A cord's loop hangs on this part under a drone until the part is drawn back and the loop falls. Distances run forward from the driving dowel's axis with the part shut.

- It slides in a 5 mm bore in an anodised aluminium body. The bore is open from 12.5 to 18.5 mm, where the loop hangs; the body ends at 25.5 mm in front and 19.5 mm behind.
- A lever moves it by a 2.5 mm dowel set across it, which must not work loose.
- Stroke: 13 mm backwards. Shut, it must be held on both sides of the loop; drawn, it must leave the opening entirely. It should stay inside the body throughout.
- Load: 50 N from the loop, still hanging while it slides.
- Outdoors, no lubrication.
- 150 a year.

Length follows from the two end positions. The tip is 24 mm ahead of the dowel: shut, it reaches 5.5 mm past the opening, and drawn back 13 mm it stands 1.5 mm short of it. A 5 mm tail behind the dowel stays inside the body when drawn, so the pin is 29 mm long.

I use ground stainless 303 bar at 4.9 mm, which slides in the 5 mm bore with 0.1 mm of clearance and resists rust without a coating that the cord could wear off. The bar is sawn and faced, with 0.5 mm chamfers so the tip finds the far bore again.

Strength does not decide the diameter: even with 50 N at the tip as it leaves the far wall, 6 mm out, the bending is 300 N·mm, or 26 MPa. The cross hole does matter. It is reamed to 2.48 mm so the 2.5 mm dowel presses in, and 1.2 mm of steel remains each side.

CAD program (FreeCAD, mm):

```python
"""Release pin."""

import FreeCAD as App
import Part
from FreeCAD import Vector

DOWEL_PRESS = 0.02  # the hole that holds a dowel is reamed so much under its size
RELEASE_PIN_D = 4.9
PIN_TIP = 24
PIN_TAIL = 5
PIN_NOSE = 0.5
DRIVER_D = 2.5

pin = Part.makeCylinder(RELEASE_PIN_D / 2, PIN_TAIL + PIN_TIP, Vector(0, 0, -PIN_TAIL))
pin = pin.makeChamfer(PIN_NOSE, [e for e in pin.Edges if isinstance(e.Curve, Part.Circle)])
hole = Part.makeCylinder(
    (DRIVER_D - DOWEL_PRESS) / 2,
    2 * RELEASE_PIN_D,
    Vector(-RELEASE_PIN_D, 0, 0),
    Vector(1, 0, 0),
)
pin = pin.cut(hole)

result = pin
Part.show(result)
```
